This arm carries one motor of a quadcopter. Datum: the motor's axis, x outward along the arm.

The motor, 39 mm across, bolts on with four M3 screws on a 19 mm circle; a 16 mm circle should fit too. Its shaft screw, 5.7 mm across, dips into the arm. Two plates clamp the root above and below, from x = -159 inward. M3 screws cross it at (-169.2, 0) and (-185.6, -12), and one at (-197.5, 1.2) that stays in place when an arm is changed. The frame's centre lies at (-219, 2.3), and neighbouring roots meet on its two centre planes, one of them at 48 degrees to the arm. Adjacent corners are mirror images.

Full thrust is 40 N upward, and the motor should rise no more than about 3 mm. Expect knocks in landings. 8,000 a year.

Stiffness sets the thickness. At the plates' edge, 40 N x 159 mm is 6.4 N m; there the arm is 18.4 mm wide, and at 6 mm thick it sees 58 MPa. With a mean width of 15 mm the motor rises just under 3 mm. The bending moment fades toward the motor, so the arm tapers to 11 mm.

I rout it from 7075 sheet. It is the same from both faces, with both edges broken, so a mirrored corner takes the same piece turned over and there is only one part to stock.

The root has two round holes, and an open notch for the screw that stays: the arm slides home on it. The notch's mouth is rounded to lead the screw in. Short radial slots take both motor circles, round an 8 mm hole for the shaft screw. The tip runs 26 mm beyond the axis, past the motor's 19.5 mm radius, so it takes a knock before the motor does. Windows at root and tip save mass.

The part in build123d (millimetres):

```python
"""Arm. One piece for all four corners: two of them lie upside down."""

from math import cos, radians, sin
from build123d import *

WHEELBASE, DIAGONAL_ANGLE = 438, 47.4
MOTOR_X, MOTOR_Y = (WHEELBASE / 2 * f(radians(DIAGONAL_ANGLE)) for f in (cos, sin))
ARM_ANGLE = 48
ARM_T = 6
EDGE_BREAK = 0.5
M3 = 3
M3_CLEAR = 3.2
CORE_X, CORE_Y = 40, 23  # the block of arm roots between the two lower plates
ROOT_OUTER, ROOT_INNER = (10, CORE_Y), (CORE_X, 27)  # where an arm's edges leave it
ROOT_TIP = 7  # the roots butt on each other along the centre planes; their tips are cut back so far, as a mouth for the notch
ROOT_WINDOW = [(15, 3.5, 1.5), (36, 3.5, 1.5), (36, 9.5, 1.5), (20.5, 9.5, 1.5)]
NECK = (-14, 5.5)  # an arm's narrowest place, from the motor's axis
MOTOR_PAD = [(-7, 13.2, 4), (-1.5, 9, 2), (1.5, 9, 2), (6.5, 12.2, 4), (26, 4, 2.5)]  # x, y, corner radius
TIP_WINDOW = [(11.5, 4.8, 1.3), (21.5, 1.4, 1.3)]
MOTOR_PCD, SMALL_MOTOR_PCD, SHAFT_HOLE = 19, 16, 8
EAR_BOLT = (35, 35.5)
STACK_PITCH = 30.5
MID_POST = (33, STACK_PITCH / 2)
LEAD_IN = 0.3
ARM_PLACE = Location((MOTOR_X, MOTOR_Y, 0), ARM_ANGLE)


def pair(x, y):
    return [(x, y), (x, -y)]


def four(x, y):
    return pair(x, y) + pair(-x, y)


def both_sides(half):
    """A closed row of corners from those on the +y side."""
    return [*half, *((x, -y, *r) for x, y, *r in reversed(half) if y)]


def rounded(corners, radius=None):
    """A face from corners (x, y, corner radius), or (x, y) with one radius for all."""
    with BuildSketch(mode=Mode.PRIVATE) as face:
        with BuildLine():
            FilletPolyline(*(c[:2] for c in corners), radius=[radius or c[2] for c in corners], close=True)
        make_face()
    return face.sketch if face.face().normal_at().Z > 0 else Sketch([-face.face()])


def on_arm(x, y):
    """A point of the frame, seen from the rear right motor along its arm."""
    return tuple((ARM_PLACE.inverse() * Pos(x, y)).position)[:2]


ROOT_HOLES = [on_arm(*p) for p in (EAR_BOLT, MID_POST)]
STACK_SCREWS = four(STACK_PITCH / 2, STACK_PITCH / 2)


def arm_sketch():
    with BuildSketch(mode=Mode.PRIVATE) as outline:
        pad = both_sides([(*NECK, 4), *MOTOR_PAD])
        root = [(ROOT_INNER, 2), ((CORE_X, 0), 2), ((ROOT_TIP, 0), 1), ((0, ROOT_TIP), 1), ((0, CORE_Y), 1), (ROOT_OUTER, 2)]
        add(rounded(pad + [(*on_arm(*p), r) for p, r in root]))
        x, y = on_arm(*STACK_SCREWS[0])
        SlotCenterPoint((x - CORE_Y, y), (x, y), M3_CLEAR, mode=Mode.SUBTRACT)
        fillet([v for v in outline.vertices() if v.X < x - 1 and abs(abs(v.Y - y) - M3_CLEAR / 2) < 0.01], 1.5)
        add(rounded([(*on_arm(x, y), r) for x, y, r in ROOT_WINDOW]), mode=Mode.SUBTRACT)
        add(rounded(both_sides(TIP_WINDOW)), mode=Mode.SUBTRACT)
        Circle(SHAFT_HOLE / 2, mode=Mode.SUBTRACT)
        with PolarLocations((MOTOR_PCD + SMALL_MOTOR_PCD) / 4, 4, 45):
            SlotCenterToCenter((MOTOR_PCD - SMALL_MOTOR_PCD) / 2, M3_CLEAR, mode=Mode.SUBTRACT)
        with Locations(*ROOT_HOLES):
            Circle(M3_CLEAR / 2, mode=Mode.SUBTRACT)
    return outline.sketch


with BuildPart() as arm:
    extrude(arm_sketch(), ARM_T / 2, both=True)
    faces = arm.faces().filter_by(Plane.XY)
    chamfer([edge for face in faces for wire in (face.outer_wire(), face.inner_wires().sort_by(Axis.X)[-1]) for edge in wire.edges()], EDGE_BREAK)
    chamfer(arm.edges().filter_by(lambda e: e.is_closed and e.radius < M3), LEAD_IN)

result = arm.part
```
